This part closes the underside of a small magnetic welding carriage and carries its magnets. We need 300 a year. Datum: the steel plate it drives on, under the carriage's middle; x along travel.

The chassis underside is at z 9, 152 x 100 mm, with M5 threads at (±66, ±44). Keep at least 3 mm of ground clearance. Two magnets, 20 x 60 x 10, sit at x ±15, y 6, with their lower faces at z 5. They pull down with about 390 N. A yoke on top has M4 threads at (0, -12) and (0, 24).

A gear of 20.6 mm radius turns about x -44, z 30, between y 1.5 and 8, and must run in grease. In the side walls, from y ±39 outward, 13 mm slots at x ±44, flared to 15 mm at the chassis underside, lie open below the bearings, whose lowest point is z 16. Shut them against dust. The bearings' retaining rings, from y ±46.5 outward, reach down to z 15.3.

The plate must let the magnets' field through. Steel would short it between the poles, so I mill the plate from 6061 aluminium, 5 mm thick, which leaves 4 mm under it.

The magnet pockets are 4 mm deep and leave a 1 mm skin. Each magnet presses on it with 195 N over 1200 mm², 0.16 MPa; as a clamped strip 20 mm wide it sees about 33 MPa. Round reliefs of 3 mm radius in the pocket corners make room for the magnets' square ones.

A trough stays standing around the gear. Its rim is at z 15.5 and the gear's lowest point at 9.4, so the teeth dip 6 mm, with 1.4 mm to the floor. Tongues on the plate, 12.6 mm wide, that rise into the axle slots and stop 0.5 mm under the bearings' lowest point don't keep dust out: their tops are flat and the bearings round, so the gap grows to 2 mm at their edges, and 0.2 mm stays open on either side, 1.2 mm at the flare. So the plate is flat under the slots, and a block of soft silicone sponge, 16 mm wide, 6 mm along y and 10 mm high, goes up into each slot from y ±40 to ±46 before the plate is screwed on. The plate presses it to 7 mm under the bearing's lowest point and 8.6 mm at the slot's sides, and the slot squeezes its width to 13 mm, or 15 mm at the flare, so it closes all round. All screws are countersunk from below, so nothing hangs into the ground clearance.

The part in build123d (millimetres):

```python
"""Bottom plate. Its underside is at z 0 here, which is z 4 from the brief's datum."""

from typing import NamedTuple
from build123d import *

ZP = (0, 0, 1)
BOTH = (-1, 1)
UP = (Align.CENTER, Align.CENTER, Align.MIN)
CUT = Mode.SUBTRACT
CLEARANCE = {3: 3.4, 4: 4.5, 5: 5.5, 6: 6.6, 8: 9}  # ISO 273 medium
SUNK_HEAD = 2.24  # ISO 10642: head over thread diameter
DRILL_POINT = 0.3  # of the diameter, at 118 degrees
REAM_STOCK = 0.2


class Bore(NamedTuple):
    """One line of a hole table. kind: drill, flat, ream or tap; mouth: the countersink; recess: the counterbore and its depth."""
    at: tuple
    into: tuple
    d: float
    depth: float
    kind: str = "drill"
    through: bool = True
    mouth: float = 0
    recess: tuple = (0, 0)
    pitch: float = 0

    @property
    def pilot(self):
        """The drill that goes first, and how deep its full diameter reaches."""
        less, more = {"tap": (self.pitch, 2 * self.pitch), "ream": (REAM_STOCK, 0.6)}.get(self.kind, (0, 0))
        step = 0.05 if self.d <= 13 else 0.25
        return round(step * round((self.d - less) / step), 2), self.depth + more


def sunk(at, into, screw, depth, recess=(0, 0)):
    return Bore(at, into, CLEARANCE[screw], depth, mouth=SUNK_HEAD * screw, recess=recess)


AXLE_X = 44
MOTOR_Y = 15  # apex of the bevel pair
GEAR_FRONT = 9
BOTTOM_T = 5
CHASSIS_L = 152
CHASSIS_W = 100
BOTTOM_SCREWS = [(a * 66, b * 44) for a in BOTH for b in BOTH]
MAGNET_W = 20
MAGNET_L = 60
MAGNET_X = 15
MAGNET_Y = 6
MAGNET_FLOOR = 1
MAGNET_PLAY = 0.3
MAGNET_RELIEF_R = 3
WELL_L, WELL_W, WELL_WALL, WELL_FLOOR, WELL_TOP, WELL_Y = 32, 10, 1.5, 4, 11.5, MOTOR_Y - GEAR_FRONT - 1  # the bevel gear dips 6 deep in its grease
YOKE_SCREW_Y = 18
BOTTOM_HOLES = [*(sunk((x, y, 0), ZP, 5, BOTTOM_T) for x, y in BOTTOM_SCREWS), *(sunk((0, MAGNET_Y + s * YOKE_SCREW_Y, 0), ZP, 4, BOTTOM_T) for s in BOTH)]


def corners(points):
    """A face through points (u, v) or (u, v, corner radius)."""
    area = sum(a[0] * b[1] - b[0] * a[1] for a, b in zip(points, [*points[1:], points[0]]))
    with BuildSketch(mode=Mode.PRIVATE) as sketch:
        Polygon(*[p[:2] for p in (points if area > 0 else points[::-1])], align=None)
        for u, v, radius in (p for p in points if len(p) > 2):
            fillet(sketch.vertices().sort_by_distance((u, v, 0))[0], radius)
    return sketch.sketch


def spun(points, mode=Mode.ADD, at=Plane.XY):
    """Revolves a closed outline (r, z) about the plane's normal."""
    revolve(at * (Plane.XZ * corners(list(dict.fromkeys(points)))), Axis(at.origin, at.z_dir), mode=mode)


def drill(holes):
    """Cuts the holes of a table."""
    for hole in holes:
        r, (wide, floor), (pilot, reach) = hole.d / 2, hole.recess, hole.pilot
        mouth = max(hole.mouth / 2, r)
        points = [(0, 0), (wide / 2, 0), (wide / 2, floor), (mouth, floor), (r, floor + mouth - r), (r, hole.depth)]
        if hole.through or hole.kind == "flat":
            points += [(0, hole.depth)]
        else:
            points += [(pilot / 2, hole.depth), (pilot / 2, reach), (0, reach + DRILL_POINT * pilot)]
        spun(points, CUT, Plane(hole.at, z_dir=hole.into))


with BuildPart() as p:
    Box(CHASSIS_L, CHASSIS_W, BOTTOM_T, align=UP)  # flat under the axle slots, which sponge blocks shut
    with BuildSketch(Plane((-AXLE_X, WELL_Y, 0))):
        SlotOverall(WELL_L + 2 * WELL_WALL, WELL_W + 2 * WELL_WALL)
    extrude(amount=WELL_TOP)
    with BuildSketch(Plane((-AXLE_X, WELL_Y, WELL_FLOOR))):
        SlotOverall(WELL_L, WELL_W)
    extrude(amount=WELL_TOP, mode=CUT)
    with BuildSketch(Plane((0, MAGNET_Y, MAGNET_FLOOR))):
        with GridLocations(2 * MAGNET_X, 0, 2, 1):
            Rectangle(MAGNET_W + MAGNET_PLAY, MAGNET_L + MAGNET_PLAY)
            with GridLocations(MAGNET_W - MAGNET_RELIEF_R, MAGNET_L - MAGNET_RELIEF_R, 2, 2):
                Circle(MAGNET_RELIEF_R)
    extrude(amount=BOTTOM_T, mode=CUT)
    drill(BOTTOM_HOLES)

result = p.part
```
